- Throttles the air that brakes a cylinder's piston. A fitter sets it with a key under pressure.
- It works in a stepped hole; depths are from the outer face:
  - 2.7 mm: underside of a fixed stop with a 4.5 mm hole
  - to 7.5 mm: smooth 6 mm bore
  - to 8 mm: 5.8 mm bore
  - 8 to 14.2 mm: M5 x 0.5 thread
  - 15.85 mm: edge of a 2 mm orifice, to be closed fully
- Seals with a 4.2 x 1 mm O-ring, which must stay in the smooth bore.
- Travel at least 1.5 mm, never standing above the outer face.
- Air pressure up to 15 bar, so 42 N outward. Setting torque below 0.3 Nm.
- Quantity: 60,000 a year.

A slim part with a fine thread and a true cone suits a bar lathe, and C360 brass cuts cleanly. It is blackened afterwards.

The cone has a 30 degree included angle and runs from 1.4 to 3 mm, so it closes the 2 mm orifice on its flank. From there the needle backs out 2 mm, four turns, until its 5.9 mm shoulder meets the stop. The 4 mm stem, with its 2.5 mm hexagon socket, then stands in the stop's hole, still 1.7 mm below the outer face.

The O-ring groove has a 4.4 mm floor, which squeezes the ring by 20 percent in the 6 mm bore. The land behind it is only 5.6 mm across. It clears the 5.8 mm step, so the cone seats first. With the needle closed, that land ends at 7.3 mm depth, which keeps the ring inside the smooth bore.

The model, in CadQuery:

```python
"""Cushion needle. z = 0 is the shoulder that meets the stop, the point is toward -z."""

from math import radians, tan
import cadquery as cq

DRILL_CONE = tan(radians(31)) / 2  # length of a 118 degree point, in diameters
NEEDLE_GROOVE_W = 1.4
NEEDLE_GROOVE_D = 4.4
RETAINER_DEPTH = 2.7
NEEDLE_BORE = 6
NEEDLE_DRILL = 5.8
NEEDLE_M = 5
NEEDLE_PITCH = 0.5
CHAMBER_DEPTH = 15.1
CHAMBER_D = NEEDLE_M - NEEDLE_PITCH
ORIFICE_D = 2
SEAT_DEPTH = CHAMBER_DEPTH + (CHAMBER_D - ORIFICE_D) * DRILL_CONE
TURNS_IN, TURNS_OUT = 1, 3  # from NEEDLE_SET, a part-open setting: in to the seat, and out to the stop
NEEDLE_D, STEM_D, STEM_H, KEY_AF = NEEDLE_BORE - 0.1, 4, 1, 2.5
NEEDLE_LAND, NEEDLE_RELIEF_D, NEEDLE_RELIEF, NEEDLE_THREAD_END = 0.6, 4.2, 1, 8.3
KEY_DEPTH, KEY_DRILL_DEPTH, CONE_D, TIP_D, CONE_ANGLE = 2.5, 3, 3, 1.4, 15
INNER_LAND_D = NEEDLE_DRILL - 0.2  # it clears the end of the reamed bore, so that the cone seats first
NEEDLE_HEAD = 2 * NEEDLE_LAND + NEEDLE_GROOVE_W
NEEDLE_SET = RETAINER_DEPTH + TURNS_OUT * NEEDLE_PITCH
NEEDLE_L = SEAT_DEPTH - NEEDLE_SET - TURNS_IN * NEEDLE_PITCH + (ORIFICE_D - TIP_D) / 2 / tan(radians(CONE_ANGLE))


def turned(*points):
    """A solid of revolution about z, from (diameter, z) points."""
    profile = cq.Workplane("XZ").polyline([(d / 2, z) for d, z in points]).close()
    return profile.revolve(360, (0, 0), (0, 1))


def groove(rim, root, z, width):
    return [(rim, z), (root, z), (root, z + width), (rim, z + width)]


NEEDLE_POINT = [(TIP_D, -NEEDLE_L), (CONE_D, (CONE_D - TIP_D) / 2 / tan(radians(CONE_ANGLE)) - NEEDLE_L), (CONE_D, -NEEDLE_THREAD_END),
                (NEEDLE_RELIEF_D, -NEEDLE_THREAD_END), (NEEDLE_M, (NEEDLE_M - NEEDLE_RELIEF_D) / 2 - NEEDLE_THREAD_END)]

needle = turned((0, -NEEDLE_L), *NEEDLE_POINT, *groove(NEEDLE_M, NEEDLE_RELIEF_D, -NEEDLE_HEAD - NEEDLE_RELIEF, NEEDLE_RELIEF)[:3],
                (INNER_LAND_D, -NEEDLE_HEAD), *groove(INNER_LAND_D, NEEDLE_GROOVE_D, NEEDLE_LAND - NEEDLE_HEAD, NEEDLE_GROOVE_W)[:3],
                (NEEDLE_D, -NEEDLE_LAND), (NEEDLE_D, 0), (STEM_D, 0), (STEM_D, STEM_H), (0, STEM_H))

key = (
    cq.Workplane("XY", origin=(0, 0, STEM_H))
    .polygon(6, KEY_AF, circumscribed=True)
    .extrude(-KEY_DEPTH)
    .rotate((0, 0, 0), (0, 0, 1), 30)
)
key_drill = turned((0, STEM_H - KEY_DEPTH), (KEY_AF, STEM_H - KEY_DEPTH), (KEY_AF, STEM_H - KEY_DRILL_DEPTH),
                   (0, STEM_H - KEY_DRILL_DEPTH - KEY_AF * DRILL_CONE))

result = needle.cut(key).cut(key_drill)
```
